Each finger of a force-feedback glove is moved by a small servo, and this crank passes the servo's turn to a link that works the finger's thimble. The servo's 5 mm splined shaft stands 3.7 mm out of its case and has an M2 thread in its end; the link, 4 mm thick, swings on a 2 mm steel pin, knurled where it is pressed in and 8 mm long under its head, in a plane beyond the shaft's end. The thimble's own lever is 13 mm, and both must turn through equal angles, the crank from 45 degrees on one side of square to the link to 55 on the other; the servo peaks at 0.36 N m, and sixty cranks are needed a year.

Equal angles need equal levers, so the pin sits 13 mm from the shaft. With the link square to the crank, the peak force there is 0.36 / 0.013 = 28 N; at 55 degrees from square it is 0.36 / (0.013 × cos 55°) = 48 N.

The arm bears that in PA12, printed in powder and tumbled smooth; both holes are reamed afterwards, as a print varies by more than the pin's press and by much of the spline's bite. In its own plane the arm bends most at the shaft, with 360 N mm over the 41 mm³ that the spline leaves, or about 9 MPa. Metal would only add weight on the hand.

The pin needs a longer seat than the arm's 3.5 mm. The link pulls 2.3 mm outside the crank's face, which there would press the hole's edge with 48 × (6 × 2.3 + 4 × 3.5) / (2 × 3.5²), or about 55 MPa, where printed PA12 bears some 48. So a 6.4 mm boss carries the hole 2 mm further toward the servo: a seat of 5.5 mm brings this to 48 × (6 × 2.3 + 4 × 5.5) / (2 × 5.5²), or about 28 MPa. An 8 mm pin would fill only 3.5 mm of that seat, so one 10 mm long under its head is asked of the pin's designer. The boss swings past the corner of the servo's case with over 1 mm to spare.

The arm is 3.5 mm thick and starts 1.2 mm off the servo's case. It tapers from a 9 mm hub to a 6.4 mm end. The hub's bore is 4.7 mm, so that the spline's steel teeth cut 0.15 mm into it as it is pressed on over 2.5 mm, and a 1 mm floor with a 2.4 mm hole lets an M2 screw hold it down. The plastic between the teeth carries the peak at about 8 MPa in shear. A bore of 4.96 mm would hold by friction alone, and slip: 0.04 mm of press gives about 6 MPa, which at a friction of 0.3 holds 0.17 N m, less than half of the servo's peak, and the screw's grip fades as the thin floor creeps. The pin is pressed into a 1.96 mm hole through arm and boss, until its end is flush with the boss. Its head then keeps the link on, with about 0.5 mm of play.

The model, in CadQuery:

```python
"""Finger crank."""

import cadquery as cq

CRANK = 13
FINGER_PIN = 2
CLEAR = {1.6: 1.8, 2: 2.4, 2.5: 2.9, 3: 3.4, 4: 4.5, 5: 5.5, 6: 6.6, 8: 9}

SERVO_SPLINE, CRANK_Z = (5, 3.7), (1.2, 4.7)
SPLINE_BITE = 0.15  # the spline's teeth cut this deep into the bore
PIN_SEAT = (CRANK_Z[0] - 2, CRANK_Z[1])  # a boss that passes beside the servo's case makes it longer than the arm is thick

arm = (
    cq.Workplane("XY", origin=(0, 0, CRANK_Z[0]))
    .polyline([(0, -4.4), (CRANK, -3.1), (CRANK, 3.1), (0, 4.4)])
    .close()
    .extrude(CRANK_Z[1] - CRANK_Z[0])
)
hub = cq.Workplane("XY", origin=(0, 0, CRANK_Z[0])).circle(9 / 2).extrude(CRANK_Z[1] - CRANK_Z[0])
boss = cq.Workplane("XY", origin=(CRANK, 0, PIN_SEAT[0])).circle(6.4 / 2).extrude(PIN_SEAT[1] - PIN_SEAT[0])
spline = cq.Workplane("XY").circle(SERVO_SPLINE[0] / 2 - SPLINE_BITE).extrude(SERVO_SPLINE[1])

crank = (
    arm.union(hub)
    .union(boss)
    .cut(spline)
    .faces(">Z")
    .workplane(origin=(0, 0, 0))
    .hole(CLEAR[2])
    .faces(">Z")
    .workplane(origin=(CRANK, 0, 0))
    .hole(FINGER_PIN - 0.04)
)

result = crank
```
